- First of two series coils of one phase in a 24 V motor: 11 A continuous, 30 A for seconds, 13 turns.
- Datum: the motor's axis, the stack's front face, and this coil's tooth at 0°.
- Tooth: 7.5 mm wide, 50 long, with 0.25 mm liners and a 1.5 mm plastic plate on each end. Wire may lie from 15.85 to 21.05 mm along it. The plates' outer wall, which starts at 21.3 mm, has a 10.5 mm gap behind the tooth, where the coil's start comes in.
- Toward the bore the tooth ends in a shoe 14.3 mm wide; the slot's mouth, between two shoes, is 2.8 mm.
- The neighbouring coils, 60° away, are alike; a lane of at least 3 mm must stay open between finished coils.
- Start: a crimp splice to the supply lead, at 18.6 mm radius, −83°, 61.2 mm behind the datum face.
- End: beside the start of the second coil, on the opposite tooth, at 20.6 mm radius and 58.35 mm.
- Tie screws stand at 24.75 mm radius, at 15° and every 90° on; bare leads must not chafe on them.
- The maker has no winding machine.

For 11 A in this slot I use 1.12 mm copper, 1.2 over its enamel, which carries about 11 A/mm². That is dense, and relies on the varnish and the stack to take the heat.

Four wires at a pitch of 1.3 mm fill the window along the tooth. The 13 turns lie in layers of four, four, three and two. The upper two layers keep to the wide end of the slot, toward the yoke, which leaves 3.3 mm between neighbouring coils.

The wire changes row and layer at the rear only, so the front end stays low. Every turn is a chain of straights and bends; the tightest bend is 1.7 mm to the wire's centre. The coil is wound by hand on its tooth, with the wire fed in through the 2.8 mm slot mouth. It can't be bent beforehand and slid on: its opening is 8.1 mm wide, and the shoe 14.3 mm.

The ends double as the motor's inner wiring. The stiff tail itself runs inside the tie screws to the lead's splice, and the other end runs half round the ring, stepping down a level on the way, to lie against the second coil's start for crimping.

CAD program (CadQuery, mm):

```python
"""Coil U1."""

import math
import cadquery as cq

FRONT_L, TUBE_L, REAR_L = 16, 59, 17
FRONT_SPIGOT_L, STACK_GAP = 2.2, 0.3  # the front cap's spigot ends short of the stack, so the cap seats on the tube alone
REAR_WALL = 5
EXIT_R, EXIT_ANGLE = 19.6, 270
SHEET_T, SHEETS = 0.5, 100  # over coat and bond; a sheet more or less keeps the stack within 0.25 of its length
TOOTH_W = 7.5
LINER_T = 0.25
INSULATOR_T = 1.5
WIRE_D, ENAMEL, WIRE_BEND = 1.1, 0.05, 1.7  # the copper of a 1.12 wire, which is 1.2 over its enamel
ROW_PITCH, LAYER_PITCH, OUTER_ROW_R = 1.3, 1.25, 20.4
LAYERS = ((0, 1, 2, 3), (3, 2, 1, 0), (0, 1, 2), (1, 0))  # each one's rows as they are laid, counted from the yoke
LINK_R, LINK_HIGH_R, LANE_BEND, TAIL_BEND = 20.4, 21.4, 5, 14  # the lanes over the coil ends
LINK_ANGLES, LINK_DROP = (42, 64, 76, 95, 116, 138), 70  # a link's corners, and where it steps down under the next
TAIL_L, LAP_START = 5, 2  # a second coil starts this far across its tooth, which keeps the link's splice from the tie screw
SLEEVE_L = 8
SLEEVE_T = 0.4
SPLICE_T = 0.25
TAPE_T = 0.1
PHASES = {  # first coil's tooth, the way its tail runs to the gland (0: straight to the rear), colour
    "U": (30, -1, "yellow"),
    "V": (150, 1, "green"),
    "W": (270, 0, "blue"),
}
PHASE_LEAD_D = 2.1
PHASE_BEND, PHASE_SLANT = 6.5, 30  # a side lead's splice lies at this angle, which keeps it well inside the tie screw
PHASE_RING = 2.1
PHASE_STEP = 75
LENGTH = FRONT_L + TUBE_L + REAR_L
SPIGOT_END_Z = FRONT_L + FRONT_SPIGOT_L
STACK_Z, STACK_L = SPIGOT_END_Z + STACK_GAP, SHEETS * SHEET_T
FLOOR_Z = LENGTH - REAR_WALL
FIRST_SIDE = TOOTH_W / 2 + LINER_T + ROW_PITCH / 2
FIRST_END = INSULATOR_T + ENAMEL + WIRE_D / 2
RISER_R = OUTER_ROW_R + ROW_PITCH
CROWN = STACK_L + FIRST_END + len(LAYERS) * LAYER_PITCH  # the highest end turn; the crossings add a level
LINK_LOW = CROWN + LAYER_PITCH
LINK_HIGH = LINK_LOW + LAYER_PITCH + SPLICE_T + TAPE_T
SLEEVE_Z = LINK_HIGH + LAYER_PITCH / 2 + PHASE_LEAD_D / 2 + SLEEVE_T
TAIL_Z = {"U": LINK_HIGH + LAYER_PITCH, "V": SLEEVE_Z, "W": SLEEVE_Z + LAYER_PITCH}  # U passes under the Hall socket


def polar(r, angle, z=0):
    return cq.Vector(r * math.cos(math.radians(angle)), r * math.sin(math.radians(angle)), z)


def turned(point, angle):
    c, s = math.cos(math.radians(angle)), math.sin(math.radians(angle))
    return cq.Vector(point.x * c - point.y * s, point.x * s + point.y * c, point.z)


def coil_turns(height, start=0):
    """Corners (point, bend radius) of the turns round a tooth along +x, from start across it; the last one rises to that height.
    The wire changes row and layer at the rear, where each end turn lies on those that it meets or crosses."""
    places = [(layer, row) for layer, rows in enumerate(LAYERS) for row in rows]
    corners, laid = [], []
    u, side, radius, last_row = RISER_R, start, WIRE_BEND, -1
    for layer, row in places:
        level = max([0] + [top + LAYER_PITCH for from_row, to_row, top in laid if (from_row - last_row) * (to_row - row) <= 0])
        laid.append((last_row, row, level))
        rear, front = STACK_L + FIRST_END + level, -FIRST_END - layer * LAYER_PITCH
        corners.append((cq.Vector(u, side, rear), radius))
        u, side, radius, last_row = OUTER_ROW_R - row * ROW_PITCH, FIRST_SIDE + layer * LAYER_PITCH, WIRE_BEND + layer * LAYER_PITCH, row
        corners += [(cq.Vector(u, -side, rear), radius), (cq.Vector(u, -side, front), radius), (cq.Vector(u, side, front), radius)]
    return corners + [(cq.Vector(u, side, height), WIRE_BEND)]


def phase_place(phase):
    """Of a lead, from the middle of the gland."""
    return polar(PHASE_RING, EXIT_ANGLE - PHASES[phase][1] * PHASE_STEP)


def bend_start(place, way, radius, slant):
    """Where a lead that runs along the ring starts its quarter turn into the gland, and its heading there."""
    heading = polar(1, EXIT_ANGLE + way * (90 - slant))
    return polar(EXIT_R, EXIT_ANGLE, FLOOR_Z) + place - (heading + cq.Vector(0, 0, 1)) * radius, heading


def tail_end(phase):
    """Where a phase's wire ends in its splice, and the way it points there."""
    tooth, way, _ = PHASES[phase]
    if not way:
        return polar(RISER_R, tooth, STACK_Z + TAIL_Z[phase]), cq.Vector(0, 0, 1)
    start, heading = bend_start(phase_place(phase), way, PHASE_BEND, PHASE_SLANT)
    return cq.Vector(start.x, start.y, STACK_Z + TAIL_Z[phase]) - heading * (SLEEVE_L / 2), heading


def coil_tail(phase):
    """From the splice to the first turn. The stiff wire goes past the tie screw, so no loose lead comes near it."""
    tooth, way, _ = PHASES[phase]
    tip = turned(tail_end(phase)[0], -tooth) - cq.Vector(0, 0, STACK_Z)
    if not way:
        return [(tip, 0)]
    return [(tip, 0), (cq.Vector(RISER_R, tip.y, tip.z), TAIL_BEND), (cq.Vector(RISER_R, 0, tip.z), WIRE_BEND)]


def lead_coil_path(phase):
    """A phase's first coil: from its lead, round the tooth and half round the ring, to lie beside the second coil's start.
    The two coils are spliced there, not wound from one wire"""
    lap = WIRE_D - RISER_R
    lane = [(polar(LINK_HIGH_R, angle, LINK_HIGH) if angle < LINK_DROP else polar(LINK_R, angle, LINK_LOW), LANE_BEND) for angle in LINK_ANGLES]
    end = [(cq.Vector(lap, TAIL_L + WIRE_D - LAP_START, LINK_LOW), LANE_BEND), (cq.Vector(lap, WIRE_D - LAP_START, LINK_LOW), 0)]
    return coil_tail(phase) + coil_turns(LINK_HIGH) + lane + end


def wire_bends(path):
    """Each bend of a wire: where it starts, the heading there, where it ends, the heading there, and its radius."""
    for (a, _), (b, radius), (c, _) in zip(path, path[1:], path[2:]):
        into, out = (b - a).normalized(), (c - b).normalized()
        leg = radius * math.tan(into.getAngle(out) / 2)
        yield b - into * leg, into, b + out * leg, out, radius


phase = "U"
path = lead_coil_path(phase)


def section(at, heading):
    return cq.Face.makeFromWires(cq.Wire.makeCircle(WIRE_D / 2, at, heading))


lengths, at = [], path[0][0]
for start, into, end, out, radius in wire_bends(path):
    axis = into.cross(out).normalized()
    centre = start + axis.cross(into) * radius
    lengths.append(cq.Solid.extrudeLinear(section(at, into), start - at))
    lengths.append(cq.Solid.revolve(section(start, into), math.degrees(into.getAngle(out)), centre, centre + axis))
    at = end
last = cq.Solid.extrudeLinear(section(at, out), path[-1][0] - at)
coil = last.fuse(*lengths, glue=True, tol=0.001).clean()

result = cq.Workplane(obj=coil)
```
